- Hangs the fixed end of a drag chain beside a mast, past a lift belt that runs between them.
- Datum: mast centre, at the bracket's lowest level; x towards the chain, y to the back, z up.
- The mast's side face is at x = 30, with an upright slot at y = 0 for M5 nuts.
- The chain's end piece is 40 mm wide, centred on x = 112. Its back lies in the plane y = 15, with M4 screws at x = 103 and 121, z = 20.
- The belt runs upright within x = 36 to 72, y = -12 to 4.
- The lift carriage's belt clamps travel up and down past the bracket, within x = 63 to 85 and y up to 10.
- When the mast is folded, the slack belt lies across the bracket. Between x = 36 and 76 nothing may then stand above z = 20.
- Two 5 mm cables come over the top into the chain and need tying down.
- Chain and cables pull down with up to 30 N.
- 300 a year.

The bracket has to reach round the belt, so it goes behind it. A tab lies on the mast's side, a bar runs across at y = 15 to 18, and a tray at the far end holds the chain. One blank of 3 mm 304, laser-cut and folded, makes all three.

The bar is only 16 mm high, which leaves the slack belt its way over. It is still strong enough: 30 N at 79 mm is 2.4 N m, or 19 MPa on 3 × 16 mm. A round edge guard, 14 mm across, is glued over the bar's top edge from x = 36 to 76. It keeps the belt off the cut steel and reaches z = 20.

Beyond the belt the sheet rises to 66 mm. Its two side legs stand 46 mm apart, 3 mm clear of the chain on each side. Two holes near the top take the cable tie. The two 5.4 mm holes below them take M4 clinch nuts for the chain's screws, pressed in from the back; for 304 they must be of hardened stainless steel. The tab is 35 mm high, for two M5 screws 19 mm apart, so the bracket can't turn on the mast. Only 3 mm lie between the tab and the belt, so these screws need extra-low heads, 1.5 mm high: a cap screw's 5 mm head would stand in the belt's way.

The part in CadQuery (millimetres):

```python
"""Chain bracket."""

import cadquery as cq

CLEAR = {3: 3.4, 4: 4.5, 5: 5.5, 6: 6.6, 8: 9, 12: 12.3, 16: 16.3, 20: 20.3}
CLINCH = {3: (4.2, 6.3, 1.5), 4: (5.4, 7.9, 2), 5: (6.4, 8.7, 2), 6: (8.7, 11, 4)}  # hole, body, height
MAST_X = -170
MAST_W = 60
MAST_D = 30
MAST_FACE, MAST_EDGE = MAST_D / 2, MAST_W / 2
CHAIN_BRACKET_H = 66
CHAIN_BAR_H = 16
CHAIN_BRACKET_T = 3
CHAIN_TAB_SCREWS = (8, 27)
CHAIN_TIE_HOLES = [(-12, 58), (12, 58)]
CHAIN_X = -58
CHAIN_W = 40
CHAIN_END_SCREWS = [(-9, 20), (9, 20)]


def folded(outer, inner, t, span):
    """Sheet bent between two lines of corners, with an inside radius of one thickness."""
    low, high = span
    sheet = (
        cq.Workplane("XY", origin=(0, 0, low))
        .polyline(outer + inner[::-1])
        .close()
        .extrude(high - low)
    )
    for line, radius in ((outer, 2 * t), (inner, t)):
        for x, y in line[1:-1]:
            corner = cq.selectors.NearestToPointSelector((x, y, (low + high) / 2))
            sheet = sheet.edges(corner).fillet(radius)
    return sheet


t, middle = CHAIN_BRACKET_T, CHAIN_X - MAST_X
left, right, back = middle - CHAIN_W / 2 - 2 * t, middle + CHAIN_W / 2 + 2 * t, MAST_FACE + t

bar = folded(
    [(right, -5), (right, back), (MAST_EDGE, back), (MAST_EDGE, -9)],
    [(right - t, -5), (right - t, MAST_FACE), (MAST_EDGE + t, MAST_FACE), (MAST_EDGE + t, -9)],
    t,
    (0, CHAIN_BAR_H),
)
neck = folded(
    [(right, -5), (right, back), (left + 2 * t, back)],
    [(right - t, -5), (right - t, MAST_FACE), (left + 2 * t, MAST_FACE)],
    t,
    (CHAIN_BAR_H, CHAIN_BAR_H + 4),
)
channel = folded(
    [(right, -5), (right, back), (left, back), (left, -5)],
    [(right - t, -5), (right - t, MAST_FACE), (left + t, MAST_FACE), (left + t, -5)],
    t,
    (CHAIN_BAR_H + 4, CHAIN_BRACKET_H),
)
tab = cq.Workplane("XY", origin=(MAST_EDGE, -9, 0)).box(t, 18, sum(CHAIN_TAB_SCREWS), centered=False)

tab_holes = (
    cq.Workplane("YZ", origin=(MAST_EDGE, 0, 0))
    .pushPoints([(0, z) for z in CHAIN_TAB_SCREWS])
    .circle(CLEAR[5] / 2)
    .extrude(t)
)
back_plane = cq.Workplane("XZ", origin=(middle, back, 0))
end_holes = back_plane.pushPoints(CHAIN_END_SCREWS).circle(CLINCH[4][0] / 2).extrude(t)
tie_holes = back_plane.pushPoints(CHAIN_TIE_HOLES).circle(CLEAR[4] / 2).extrude(t)

result = (
    bar.union(neck)
    .union(channel)
    .union(tab)
    .cut(tab_holes)
    .cut(end_holes)
    .cut(tie_holes)
)
```
